The front of a tracked toy robot needs a guard that ties its two side beams together and carries the bumper. 100,000 a year.

Datum: the front axles' common line, at mid-width; x to the rear, y sideways, z up.

- Side beams: inner faces at y ±36.1, outer faces at ±43.9, top and bottom at z ±3.7, ends at x -3.7. Cover these ends.
- Pins join them along y at x 8, z 0.
- Each axle, 4.75 mm across, runs in to y ±20 and must turn freely. Its 7.4 mm bush lies between y ±20.5 and ±28.3.
- Bumper pins enter from the front at x -12, y ±24, z -8, with 13 N each in a collision.
- All these pins are the kit's own: legs 4.8 mm across, and a collar 6 mm across and 1.4 mm thick, with its middle at y ±36 or x -12. From there each leg is 7.85 mm long, and its 5.25 mm snap ridge starts at 7.05 mm.
- Room: the power box starts at x 12, the lamps at z 8.8. Stay above z -14.8 for ground clearance. Beyond y ±37 the tracks pass 21 mm from the axle line; the wheels start at ±49.

An angle covers the beam ends with little plastic: a front face 1.4 mm thick and a top 1.65 mm thick, joined by a 4 mm radius. It is 87.6 mm wide, so it reaches across both beams to within 0.4 mm of their outer faces, and its lower edge is at z -11.8.

A lug stands against each beam's inner face. Its pin hole at x 8 fixes the guard, and a hole on the axle line lets the axle turn and supports it a second time. There is a further hole at x -7.

The bumper's pins snap into bosses behind the face. They lie close to the lugs: 13 N at 4.75 mm from the lug bends the 17.3 mm high face to about 11 MPa, which ABS takes easily.

It is moulded in the direction of travel. The cavity forms the visible front and top, the core forms the lugs, and side cores form their holes. A small bevel under each end of the top lets the mould halves meet on a leaning face.

The model, in CadQuery:

```python
"""Guard. Front guard, about the front axles' common line: an angle that spans both side beams, with a lug beside each."""

import math
import cadquery as cq

PITCH = 8
BEAM_W, BEAM_T = 7.4, 7.8
HOLE_D, HOLE_TAPER, SEAT_D, SEAT_DEPTH = 4.9, 0.03, 6.2, 0.8
FACE_GAP = (PITCH - BEAM_T) / 2
SOCKET_L = PITCH - FACE_GAP - SEAT_DEPTH  # a pin's ridge snaps in behind this depth
DRAFT = 1
FINE_DRAFT = 0.6
SHUT_OFF = 3
GUARD_W, GUARD_FRONT, GUARD_REAR, GUARD_LOW, GUARD_TOP, GUARD_R, GUARD_WALL = 87.6, -11.9, 11.7, -11.8, 5.5, 4, 1.4
GUARD_LUG_Y, GUARD_HOLES, BUMPER_Y, GUARD_BEVEL = 4.5 * PITCH, (-7, 0, PITCH), 3 * PITCH, 2


def pin_socket(plane, taper=0):
    """Kit pin hole from a grid face at z = 0 along +Z, for a boss that ends where the ridge snaps in."""
    land, mouth = FACE_GAP + SEAT_DEPTH, (HOLE_D + taper) / 2
    waist = [((HOLE_D - taper) / 2, PITCH / 2)] if taper else []
    points = [(0, -0.2), (SEAT_D / 2, -0.2), (SEAT_D / 2 - taper, land), (mouth, land), *waist, (mouth, PITCH), (0, PITCH)]
    socket = cq.Workplane("XZ").polyline(points).close().revolve(360, (0, 0, 0), (0, 1, 0))
    return socket.val().moved(plane.location)


def guard_room(inset, rear=GUARD_REAR):
    """All that lies behind and under the guard's face."""
    front, top = GUARD_FRONT + inset, GUARD_TOP - inset
    return (
        cq.Workplane("XY")
        .box(rear - front, 2 * GUARD_W, top + 4 * PITCH, centered=(False, True, False))
        .translate((front, 0, -4 * PITCH))
        .edges("<X and >Z")
        .fillet(GUARD_R - inset)
    )


GUARD_LEAN = math.tan(math.radians(FINE_DRAFT)) * (GUARD_REAR - GUARD_FRONT)


def guard_edge(x):
    """The height of the lower edge at each end of the guard's top, which rises toward the rear."""
    return GUARD_TOP - GUARD_WALL - GUARD_LEAN + (x - GUARD_FRONT - GUARD_R) * math.tan(math.radians(SHUT_OFF))


def bevel_section(x, side):
    y, z = GUARD_W / 2 - math.tan(math.radians(FINE_DRAFT)) * (GUARD_REAR - x), guard_edge(x)
    return cq.Wire.makePolygon(
        [
            cq.Vector(x, side * (y - GUARD_BEVEL), z - GUARD_BEVEL / 2),
            cq.Vector(x, side * (y + GUARD_BEVEL), z - GUARD_BEVEL / 2),
            cq.Vector(x, side * (y + GUARD_BEVEL), z + GUARD_BEVEL / 2),
        ],
        close=True,
    )


lug_w = SOCKET_L + 0.2
lug_y = GUARD_LUG_Y + 0.05 - lug_w / 2
lug_low, lug_top = -BEAM_W / 2 - GUARD_LEAN, GUARD_TOP + 1
lugs = (
    cq.Workplane("YZ", origin=(GUARD_FRONT, 0, 0))
    .pushPoints([(side * lug_y, (lug_low + lug_top) / 2) for side in (-1, 1)])
    .rect(lug_w, lug_top - lug_low)
    .extrude(GUARD_REAR - GUARD_FRONT, taper=0.5)
    .intersect(guard_room(GUARD_WALL / 2))
)

inner, under = GUARD_FRONT + GUARD_WALL, GUARD_TOP - GUARD_WALL
angle = (
    cq.Workplane("XZ", origin=(0, GUARD_W / 2, 0))
    .polyline([
        (GUARD_FRONT, GUARD_LOW),
        (inner, GUARD_LOW),
        (inner, under - GUARD_LEAN),
        (GUARD_REAR, under),
        (GUARD_REAR, GUARD_TOP + GUARD_LEAN),
        (GUARD_FRONT, GUARD_TOP),
    ])
    .close()
    .extrude(GUARD_W)
    .edges(cq.selectors.NearestToPointSelector((GUARD_FRONT, 0, GUARD_TOP)))
    .fillet(GUARD_R)
    .edges(cq.selectors.NearestToPointSelector((inner, 0, under)))
    .fillet(GUARD_R - GUARD_WALL)
)
# the ends narrow toward the front
plan = (
    cq.Workplane("XY", origin=(0, 0, 2 * GUARD_LOW))
    .polyline([
        (GUARD_FRONT, GUARD_LEAN - GUARD_W / 2),
        (GUARD_REAR, -GUARD_W / 2),
        (GUARD_REAR, GUARD_W / 2),
        (GUARD_FRONT, GUARD_W / 2 - GUARD_LEAN),
    ])
    .close()
    .extrude(2 * (GUARD_TOP - GUARD_LOW))
)
part = angle.intersect(plan).union(lugs)

boss_l = SOCKET_L - FACE_GAP
for side in (-1, 1):
    # a bevel of 1 in 2 under each end of the top
    part = part.cut(cq.Solid.makeLoft([bevel_section(x, side) for x in (GUARD_FRONT + GUARD_R, GUARD_REAR)]))
    boss = cq.Solid.makeCone(
        BEAM_W / 2,
        BEAM_W / 2 - boss_l * math.tan(math.radians(DRAFT)),
        boss_l,
        cq.Vector(GUARD_FRONT, side * BUMPER_Y, -PITCH),
        cq.Vector(1, 0, 0),
    )
    part = part.union(cq.Workplane(obj=boss))
    bumper = cq.Plane((GUARD_FRONT - FACE_GAP, side * BUMPER_Y, -PITCH), (0, 1, 0), (1, 0, 0))
    part = part.cut(pin_socket(bumper, HOLE_TAPER))
    for x in GUARD_HOLES:
        part = part.cut(pin_socket(cq.Plane((x, side * GUARD_LUG_Y, 0), (0, 0, 1), (0, -side, 0))))

result = part
```
